An absolute angle sensor, 12 by 20 by 6 mm and 3 g, has to look squarely at a magnet on the end of a robot's shoulder shaft, and this part carries it from the worm gearbox. With the shaft axis and the gearbox face as datum, the magnet's face stands 23.3 mm out and needs a gap of 1.5 mm to the sensor; the gearbox offers M4 threads on a 33 mm square about the axis. A slip clutch up to 18 mm across turns on the shaft below the sensor, and its parts, the longest a 9.2 mm lock nut, must go on past the stud's end, 20.8 mm out, with the bracket already mounted and the sensor not yet fitted; 200 are needed a year.

With only 3 g to carry, position and access decide the shape. It is a crank that stands on one side of the shaft and reaches over its end, printed in PA12 because 200 a year don't justify a mould.

The foot is 3 mm thick and uses two neighbouring gearbox threads. A 6 mm post rises from it, its inner face 13.5 mm from the axis, so it clears the 9 mm radius of the clutch by 4.5 mm.

The arm's underside is 30.9 mm above the gearbox. The 6 mm sensor and a 0.1 mm glue line hang below it, which leaves the 1.5 mm gap to the magnet.

Before the sensor is glued in, 10.1 mm lie open between stud and arm. The 9.2 mm nut therefore slides in from the open side and onto the thread. The arm is 20 mm wide, as long as the sensor.

CAD program (CadQuery, mm):

```python
"""Sensor bracket. z = 0 lies on the gearbox. It reaches over the shaft's end."""

import cadquery as cq

SHEET = 2.66
TACK = 0.1
CLEAR = {3: 3.4, 4: 4.5, 5: 5.5, 6: 6.6}  # clearance holes by screw size
LEAD = 0.5  # lead-in chamfers
HOUSING_X = 97
GEARBOX = (46, 32)
GEARBOX_PITCH = 33
OUTPUT = (18, 31.6)
LINING = 1
STUD_L = 16
WASHER_T = 4.5
MAGNET, SENSOR, SENSOR_GAP, BRACKET_T = (8, 2.5), (12, 20, 6), 1.5, 3  # absolute angle sensors, on the link's side of each clutch
GEARBOX_X = HOUSING_X - SHEET - GEARBOX[1] / 2
OUTPUT_X = (GEARBOX_X - OUTPUT[1] / 2, GEARBOX_X + OUTPUT[1] / 2)
WASHER_X = OUTPUT_X[0] - LINING - WASHER_T
STUD_X = WASHER_X + LEAD - STUD_L
SENSOR_X = STUD_X - MAGNET[1] - SENSOR_GAP - SENSOR[2]

x, high = GEARBOX_PITCH / 2, GEARBOX_X - GEARBOX[1] / 2 - SENSOR_X + TACK
foot = (
    cq.Workplane("XY")
    .center(x, 0)
    .rect(11, GEARBOX_PITCH + 11)
    .extrude(BRACKET_T)
    .edges("|Z")
    .fillet(4)
    .faces(">Z")
    .workplane(origin=(x, 0, BRACKET_T))
    .rarray(1, GEARBOX_PITCH, 1, 2)
    .hole(CLEAR[4])
)
arm = (
    cq.Workplane("XZ")
    .polyline([
        (x - 3, 0),
        (x + 3, 0),
        (x + 3, high + BRACKET_T),
        (-SENSOR[0] / 2, high + BRACKET_T),
        (-SENSOR[0] / 2, high),
        (x - 3, high),
    ])
    .close()
    .extrude(SENSOR[1] / 2, both=True)
)

result = foot.union(arm)
```
